Requirements for the upright between two columns of drive bays, disk trays on its left and media modules on its right. Datum: x from its left face, y from the bays' front edge, z from the ground.

- It stands on the floor at z = 129.2 and carries a deck whose underside is at z = 712.8, with 4.1 mm holes at x = 9, y = 30 and 260.
- Left shelves have 4.1 mm holes at z = 153, 291, 429 and 567; right shelves at z = 337 and 521; all at y = 30 and 260.
- Trays weigh up to 8 kg, modules 6 kg; half of each rests here.
- Spring fingers on the tray fronts press on its left face, up to 24 mm ahead of the bays, and need a conducting face from z = 162 to 709.
- A bulkhead stands at y = 305.
- 5,000 a year.

Galvanised steel, 1.2 mm thick, gives the spring fingers a conducting face without paint or plating afterwards. The sheet is turret punched and has a single press-brake bend.

The load is small. A tray puts 8 x 9.81 / 4 = 20 N on each of its two rivets here, so the sheet is chosen for handling and stiffness. Its lower edge stands on the floor and passes the weight straight down.

The top turns 16 mm to the right to meet the deck, with two rivet holes. The main sheet runs from y = 4 to 301, which keeps it clear of the bulkhead. From z = 162 to 709.2 the front edge reaches forward to y = -24, where the fingers press. Twelve more 4.1 mm holes match the shelves on both sides.

The model, in CadQuery:

```python
"""Divider, drawn in the cabinet's coordinates: its left face is at x = 94.2, the bays' front edge at y = 100; z is from the ground."""

import cadquery as cq

HALF = 210
T = 1.2
SKIN = 1
FLANGE, RIVET_IN, RIVET_HOLE = 16, 9, 4.1       # chassis flanges
WALL_X = HALF - SKIN
INSIDE = WALL_X - T
FLOOR_Z = 128
FLOOR_TOP = FLOOR_Z + T
BAY_Y, BAY_D, SHELF_Z, TRAY_PITCH, MEDIA_PITCH, BAY_W = 100, 305, 162, 138, 184, 302
DECK_Z = SHELF_Z + 4 * TRAY_PITCH
DIVIDER_X = BAY_W - INSIDE
SHELF_RIVETS = (30, 260)
LIP_D = 24
BULKHEAD_Y = BAY_Y + BAY_D
DIVIDER_RIVETS = [(DIVIDER_X + RIVET_IN, BAY_Y + y) for y in SHELF_RIVETS]
TRAY_RIVETS = [(BAY_Y + y, SHELF_Z + i * TRAY_PITCH - RIVET_IN) for i in range(4) for y in SHELF_RIVETS]
MEDIA_RIVETS = [(BAY_Y + y, SHELF_Z + i * MEDIA_PITCH - RIVET_IN) for i in (1, 2) for y in SHELF_RIVETS]


def side(x):
    return cq.Workplane("YZ", origin=(x, 0, 0))


# Folded sheet: inner bend radius T, outer 2 * T
top = DECK_Z - T
sheet = (
    cq.Workplane("XZ", origin=(0, BULKHEAD_Y - 4, 0))
    .moveTo(DIVIDER_X + FLANGE, top)
    .lineTo(DIVIDER_X + 2 * T, top)
    .tangentArcPoint((DIVIDER_X, top - 2 * T), relative=False)
    .lineTo(DIVIDER_X, FLOOR_TOP)
    .lineTo(DIVIDER_X + T, FLOOR_TOP)
    .lineTo(DIVIDER_X + T, top - 2 * T)
    .tangentArcPoint((DIVIDER_X + 2 * T, top - T), relative=False)
    .lineTo(DIVIDER_X + FLANGE, top - T)
    .close()
    .extrude(BAY_D - 8)
)

# the bezels' side fingers press here
lip = (
    side(DIVIDER_X)
    .moveTo(BAY_Y - LIP_D, SHELF_Z)
    .rect(LIP_D + 10, DECK_Z - 4 * T - SHELF_Z, centered=False)
    .extrude(T)
)

# Clearance holes under fasteners
side_holes = (
    side(DIVIDER_X - 1)
    .pushPoints(TRAY_RIVETS + MEDIA_RIVETS)
    .circle(RIVET_HOLE / 2)
    .extrude(T + 2)
)
deck_holes = (
    cq.Workplane("XY", origin=(0, 0, DECK_Z))
    .pushPoints(DIVIDER_RIVETS)
    .circle(RIVET_HOLE / 2)
    .extrude(-4)
)

result = sheet.union(lip).cut(side_holes).cut(deck_holes)
```
